A small motorised slide finds its middle and both ends with reflective sensors on its fixed half. We need the piece on the moving table that they look at.

- Three sensors face up, in a row along the travel at −14.5, 0 and +14.5 mm. The row runs 3.5 mm inward of the table's upright seat face.
- Air gap over the sensors: 1 mm.
- An end sensor must trip when the table is 10.5 mm from its middle.
- The seat is the floor of a groove in the table's side, 10.2 mm wide and 1 mm deep, from 8.9 to 16.4 mm above the sensor faces. It has an M2.5 thread 12.4 mm above them.
- A fixed cover stands 1 mm outside the seat face, lower down.
- Dry indoor use, no load. 90 a year.

The trip point sets the width: 2 × (14.5 − 10.5) = 8 mm. The piece is an angle, with a leg on the seat and a blade over the sensors. I cut it from 0.8 mm stainless 304 by laser and bend it once; the bare metal reflects and needs no coating.

The 0.8 mm leg leaves 0.2 mm to the cover. The blade reaches 8 mm from the leg's outer face, so it ends 7.2 mm inward of the seat, 3.7 mm past the middle of the sensors.

The screw hole is 11.4 mm above the blade's underside, which gives the 1 mm of air (12.4 − 11.4). At 2.7 mm across, it lets the flag shift by only 0.1 mm each way on its M2.5 screw. One screw doesn't keep it from turning, though, and 1° moves the blade 0.2 mm along the travel (11.4 × sin 1°). So set the table 10.5 mm from its middle, turn the flag until the end sensor just trips, and only then tighten the screw. The leg ends 3 mm above the hole, inside the groove. The bend has a 0.8 mm inner radius, equal to the sheet.

CAD program (build123d, mm):

```python
"""Stage flag, drawn lying on its leg: x runs along the travel, +y is up on the table and +z points inward.

The origin is level with the blade's underside, on the leg's outer face, 0.8 mm outside the seat.
"""

import math
from collections import namedtuple
from types import SimpleNamespace as Sizes
from build123d import *

CLEARANCE = {2: 2.4, 2.5: 2.9, 3: 3.4, 4: 4.5, 5: 5.5, 6: 6.6}
BOARD = Sizes(long=38, wide=13, thick=1.6, corner=2.5, holes=((-16, 3.3), (-5.6, 0.9)), hole=2.2, lane=-3, limits=14.5, socket=(7.3, 2), sensor_high=1.5, air=1)
SHEET = 0.8  # flags and covers
FLAG_WIDE = 8
STAGE = Sizes(side=60, high=30, travel=10, holes=50, flange=9, ledge=18, ceiling=24.5, skirt=17, axis=15, trough=8, trough_floor=7, wall=21, wall_top=24,
              neck=14, neck_from=32, neck_top=22, bay=9, radius=3, pocket=20, pocket_floor=5, preload=(-15, 15), flag_screw=20.5)
FUNNEL = 60  # full angle of a funnel-shaped hole, in degrees; this part has none
UP, DOWN, RIGHT, LEFT, BACK, FRONT = (Vector(v) for v in ((0, 0, 1), (0, 0, -1), (1, 0, 0), (-1, 0, 0), (0, 1, 0), (0, -1, 0)))
CUT = Mode.SUBTRACT
STANDING = (Align.CENTER, Align.CENTER, Align.MIN)
Bore = namedtuple("Bore", "kind at way d depth through pitch")
BORES = []  # every hole that has been drawn


def facing(at, way):
    return Plane(Vector(at), z_dir=way).location


def take_out(bores):
    """Cuts a pattern of like holes. A blind thread is drilled 1.6 pitches deeper than it is tapped."""
    kind, _, way, d, depth, through, pitch = bores[0]
    with Locations(*[facing(bore.at, way) for bore in bores]):
        if kind in ("sink", "funnel"):
            Cone(d / 2, d / 2 - depth * (tan(FUNNEL / 2) if kind == "funnel" else 1), depth, align=STANDING, mode=CUT)
        else:
            Cylinder(d / 2, depth, align=STANDING, mode=CUT)
        if kind == "tap" and not through:
            Cylinder((d - pitch) / 2, depth + 1.6 * pitch, align=STANDING, mode=CUT)


def hole(kind, points, way, d, depth, through=False, pitch=0):
    bores = [Bore(kind, Vector(p), way, d, depth, through, pitch) for p in points]
    BORES.extend(bores)
    take_out(bores)


def drill(points, way, d, depth, through=True):
    hole("drill", points, way, d, depth, through)


def tan(angle):
    return math.tan(math.radians(angle))


STAGE_FLAG_Z = STAGE.pocket_floor + BOARD.thick + BOARD.sensor_high + BOARD.air
STAGE_FLAG = Sizes(wide=FLAG_WIDE, screw=STAGE.flag_screw - STAGE_FLAG_Z, leg=STAGE.flag_screw - STAGE_FLAG_Z + 3, reach=8, holes=(0,))
f = STAGE_FLAG

with BuildPart() as flag:
    with BuildSketch(Plane.YZ) as section:
        Polygon((0, 0), (f.leg, 0), (f.leg, SHEET), (SHEET, SHEET), (SHEET, f.reach), (0, f.reach), align=None)
        for at, radius in ((SHEET, SHEET), (0, 2 * SHEET)):
            fillet(section.vertices().sort_by_distance((at, at, 0))[0], radius)
    extrude(amount=f.wide / 2, both=True)
    drill([(x, f.screw, 0) for x in f.holes], UP, CLEARANCE[2.5] - 0.2, SHEET)

result = flag.part
```
